Design the wheel centre for a 1.05 kg classroom robot car. Distances run along the axle from the wheel's middle, outward positive. The drive shaft is acetal, 5.4 mm in diameter with two flats 3.7 mm apart, from −16.4 mm, where it has a shoulder, to −8.8 mm. From the shoulder on it narrows by a draft of 0.6° a side, to 5.24 mm across and 3.54 mm over the flats at its end. A soft tyre, 67 mm across and 25 mm wide, goes on by hand; its beads have a 47.2 mm bore and measure 19.6 mm over their outer sides.

Each wheel carries up to 3.4 N, plus 2.4 N sideways at the tread when the car turns on the spot, and 0.08 N m at stall. Fixed screw heads reach −13 mm at 19 to 24.6 mm from the axis. Pupils push the wheel on without tools, and it mustn't wobble. Nothing may stand out beyond the tyre. 4,000 a year.

Grip on the shaft is the delicate point. A bore that is tight all round would depend on every tenth of a moulding, so I make it 0.1 mm loose and add six crush ribs: one on each round side and two on each flat. The shaft flattens each by 0.1 mm, which takes out the wobble. The flats carry the torque. How often the wheel can come off before the ribs wear is to be tested.

The rim is ABS, injection moulded. The tyre's seat is 48.4 mm across, so the beads are stretched by 1.2 mm, between lips of 51.5 mm that hold them sideways.

The barrel is 24 mm wide and stays 1 mm clear of the screw heads, while the slimmer hub reaches in to the shaft's shoulder. Five hollow spokes with 1.5 mm walls join the two, and five ribs behind them brace the hub against side load.

The model, in CadQuery:

```python
"""Rim."""

import math
import cadquery as cq

TRACK = 121
MOTOR_X = 33.2  # middle of the gear case, from the middle of the car
PIN_DRAFT = 0.6
SHAFT_D = 5.4
SHAFT_FLATS = 3.7
SHAFT_L = 37
FLAT_L = 7.6
LEAD_IN = 0.3
RIM_W, LIP_D, LIP_T, SEAT_D, BARREL_ID = 24, 51.5, 2.2, 48.4, 44.8
STEP_D, STEP_DEPTH = 47.4, 1
SPOKES, SPOKE_TIP, VALLEY_R, VALLEY_FILLET = 5, 5, 10.4, 3
STAR_Z, RIM_WALL, RIM_DRAFT = (2.5, 9.8, 11.2), 1.5, 1.5  # back; face at the tips; face at the hub
DISH_D, DISH_Z, CAP_D, CAP_Z = 16, 4.5, 9, 8
DIMPLE_D, DIMPLE_R = 1.4, 16
HUB_D, HUB_CORE, HUB_PLAY = 8.4, 3.2, 0.1
CRUSH_R, CRUSH, CRUSH_PITCH = 0.3, 0.1, 2.4  # ribs in the hub's bore, and how far the shaft flattens each
RIB, RIB_H = (9.2, 1.3), 10
SHOULDER_Z = SHAFT_L / 2 - FLAT_L
HUB_END = MOTOR_X + SHOULDER_Z - TRACK / 2
SIDES = (-1, 1)


def pair(x, y=0):
    """Two places, left and right of the middle."""
    return [(s * x, y) for s in SIDES]


def flatted(diameter, flats):
    """A circle with two flats, which face y."""
    return cq.Sketch().circle(diameter / 2).rect(2 * diameter, flats, mode="i")


def star(inset=0.0):
    """The five spokes, which run into the barrel."""
    tip = (BARREL_ID + SEAT_D) / 4
    points = []
    for k in range(SPOKES):
        a = 2 * math.pi * k / SPOKES
        for x, y in ((tip, -SPOKE_TIP / 2), (tip, SPOKE_TIP / 2),
                     (VALLEY_R * math.cos(math.pi / SPOKES), VALLEY_R * math.sin(math.pi / SPOKES))):
            points.append(cq.Vector(x * math.cos(a) - y * math.sin(a), x * math.sin(a) + y * math.cos(a), 0))
    outline = cq.Wire.makePolygon(points, close=True)
    valleys = [v for v in outline.Vertices() if math.hypot(v.X, v.Y) < VALLEY_R + 1]
    outline = outline.fillet2D(VALLEY_FILLET, valleys)
    if inset:
        outline = outline.offset2D(-inset)[0]
    return cq.Sketch().face(outline)


back, face_tip, face_hub = STAR_Z
edge, lip, seat, bore = RIM_W / 2, LIP_D / 2, SEAT_D / 2, BARREL_ID / 2
lean = math.tan(math.radians(RIM_DRAFT))

rib_end = HUB_D / 2 + 0.6
rib = (
    cq.Workplane("XY", origin=(0, 0, back))
    .moveTo(RIB[0] / 2, 0).rect(RIB[0], RIB[1])
    .workplane(offset=-RIB_H)
    .moveTo(rib_end / 2, 0).rect(rib_end, RIB[1] - 0.3)
    .loft()
)

rim = cq.Workplane("XY", origin=(0, 0, back)).placeSketch(star()).extrude(face_hub - back, taper=RIM_DRAFT)

# dished face, with the hub cap in its well
dish = (
    cq.Workplane("XZ")
    .polyline([(0, CAP_Z), (CAP_D / 2 - 0.7, CAP_Z), (CAP_D / 2 - 0.1, CAP_Z - 0.6), (CAP_D / 2, DISH_Z),
               (DISH_D / 2 - 0.4, DISH_Z), (DISH_D / 2, face_hub), (VALLEY_R, face_hub), (seat, face_tip),
               (seat, edge), (0, edge)])
    .close()
    .revolve(360, (0, 0, 0), (0, 1, 0))
)
rim = rim.cut(dish)

# the spokes are hollow from behind
hollow = (
    cq.Workplane("XY", origin=(0, 0, back))
    .placeSketch(star(RIM_WALL).circle(VALLEY_R + 0.2, mode="s"))
    .extrude(face_tip - RIM_WALL - back, taper=RIM_DRAFT)
)
rim = rim.cut(hollow)

profile = [
    (bore, back), (bore + lean * (edge + back), -edge), (lip, -edge), (lip, LIP_T - edge - 0.2),
    (seat, LIP_T - edge), (seat, edge - LIP_T), (lip, edge - LIP_T + 0.2), (lip, edge),
    (STEP_D / 2, edge), (STEP_D / 2 - 0.2, edge - STEP_DEPTH), (bore + lean * (edge - back), edge - STEP_DEPTH),
]
barrel = cq.Sketch().polygon(profile + profile[:1]).vertices(">X and (>Y or <Y)").fillet(0.6).reset()
rim = rim.union(cq.Workplane("XZ").placeSketch(barrel).revolve(360, (0, 0, 0), (0, 1, 0)))

hub = cq.Solid.makeCone(HUB_D / 2, CAP_D / 2, back - HUB_END, pnt=cq.Vector(0, 0, HUB_END))
rim = rim.union(cq.Workplane(obj=hub))
for k in range(SPOKES):
    rim = rim.union(rib.rotate((0, 0, 0), (0, 0, 1), k * 360 / SPOKES))

# takes the TT shaft with its two flats
socket = (
    cq.Workplane("XY", origin=(0, 0, HUB_END))
    .placeSketch(flatted(SHAFT_D + HUB_PLAY, SHAFT_FLATS + HUB_PLAY))
    .extrude(FLAT_L + 0.4, taper=PIN_DRAFT)
)
rim = rim.cut(socket)
rim = rim.newObject(rim.faces("<Z").val().innerWires()[0].Edges()).chamfer(LEAD_IN)

# crush ribs: one on each round, two on each flat
crush_ribs = (
    cq.Workplane("XY", origin=(0, 0, HUB_END + LEAD_IN + HUB_PLAY))
    .pushPoints(pair(SHAFT_D / 2 + CRUSH_R - CRUSH))
    .circle(CRUSH_R)
    .rarray(CRUSH_PITCH, SHAFT_FLATS + 2 * (CRUSH_R - CRUSH), 2, 2)
    .circle(CRUSH_R)
    .extrude(FLAT_L + HUB_PLAY, taper=-PIN_DRAFT)
)
rim = rim.union(crush_ribs)

core = (
    cq.Workplane("XY", origin=(0, 0, HUB_END + FLAT_L))
    .circle(HUB_CORE / 2)
    .extrude(CAP_Z - RIM_WALL - HUB_END - FLAT_L, taper=PIN_DRAFT)
)
rim = rim.cut(core)

dimples = (
    cq.Workplane("XY", origin=(0, 0, face_tip + 0.3))
    .polarArray(DIMPLE_R, 0, 360, SPOKES)
    .circle(DIMPLE_D / 2)
    .extrude(RIM_WALL)
)
rim = rim.cut(dimples)

result = rim
```
